Lay out a mounting panel for an AGV's electrics, to be wired on the bench and lowered in complete. The bay offers 220 × 594 mm, but the opening through which the panel goes down is only 200 × 560 mm. The panel stands on 6 mm spacers over M6 threads in the bay's floor, 168 × 536 mm apart.

It carries these units, width × length:

- computer 150 × 90, safety controller 150 × 70, converter 150 × 56 and fuse block 150 × 70, each with two holes 164 apart across
- two contactors 56 × 55, holes 70 apart
- main fuse 110 × 32, holes 124 apart
- circuit board 140 × 70 on 8 mm posts, M3 holes 130 × 60 apart

The units have 3 mm feet for M4 × 8 screws. Together they weigh about 4 kg. The battery's plug is beside one end of the bay, and the heavy leads should stay short. Leave room between units for wires. Ten vehicles a year, one panel in each.

Once the panel lies in the bay nobody can reach a nut under it, so every unit screws into a tapped hole. I use 4 mm S235 sheet, laser-cut, tapped and zinc-plated. An M4 × 8 screw passes the 3 mm foot and the panel and stands out 1 mm below, well inside the 6 mm of the spacers.

The plate is 192 × 556 mm with 6 mm corners. That holds the four floor screws, in 6.6 mm holes, and leaves space round it in the bay. On its way down it clears the opening by 4 mm at each side and 2 mm at each end, so it can't grow longer.

The units stand in one column, about 10 mm apart. At the battery's end come the main fuse, the two contactors side by side and the fuse block, so the thick leads stay short. The board and converter follow, then the safety controller and the computer at the far end. The column is 504 mm long and fits between the floor screws.

There are 14 M4 threads for the units and four M3 threads for the board.

CAD program (build123d, mm):

```python
"""Control panel."""

from collections import namedtuple
from build123d import *

PANEL = (192, 556)
PANEL_T = 4
PANEL_SCREWS = [(x, y) for x in (-84, 84) for y in (-268, 268)]
Unit = namedtuple("Unit", "size spots")
COMPUTER, SAFETY = Unit((150, 90, 60), [(0, -209)]), Unit((150, 70, 95), [(0, -119)])
CONVERTER, FUSE_BLOCK = Unit((150, 56, 42), [(0, -46)]), Unit((150, 70, 50), [(0, 107)])
CONTACTOR, MAIN_FUSE = Unit((56, 55, 66), [(-46, 180), (46, 180)]), Unit((110, 32, 36), [(0, 234)])
BOARD_Y = 27
BOARD_SCREWS = [(x, y) for x in (-65, 65) for y in (-30, 30)]
CLEARANCE = {3: 3.4, 4: 4.5, 5: 5.5, 6: 6.6, 8: 9, 10: 11}


def shifted(points, du, dv=0):
    return [(u + du, v + dv) for u, v in points]


def through(d, points):
    with Locations(*points):
        Hole(d / 2)


def clear(thread, points):
    through(CLEARANCE[thread], points)


def tapped(thread, points):
    through(thread, points)


def ears(size, spots, axis=0):
    """The two fixing holes of each of these units."""
    reach = size[axis] / 2 + 7
    return [(x + s * reach * (1 - axis), y + s * reach * axis) for x, y in spots for s in (1, -1)]


PANEL_UNITS = (COMPUTER, SAFETY, CONVERTER, FUSE_BLOCK, CONTACTOR, MAIN_FUSE)
UNIT_SCREWS = [q for unit in PANEL_UNITS for q in ears(*unit)]

with BuildPart() as p:
    with BuildSketch():
        RectangleRounded(*PANEL, 6)
    extrude(amount=PANEL_T)
    clear(6, PANEL_SCREWS)
    tapped(4, UNIT_SCREWS)
    tapped(3, shifted(BOARD_SCREWS, 0, BOARD_Y))

result = p.part
```
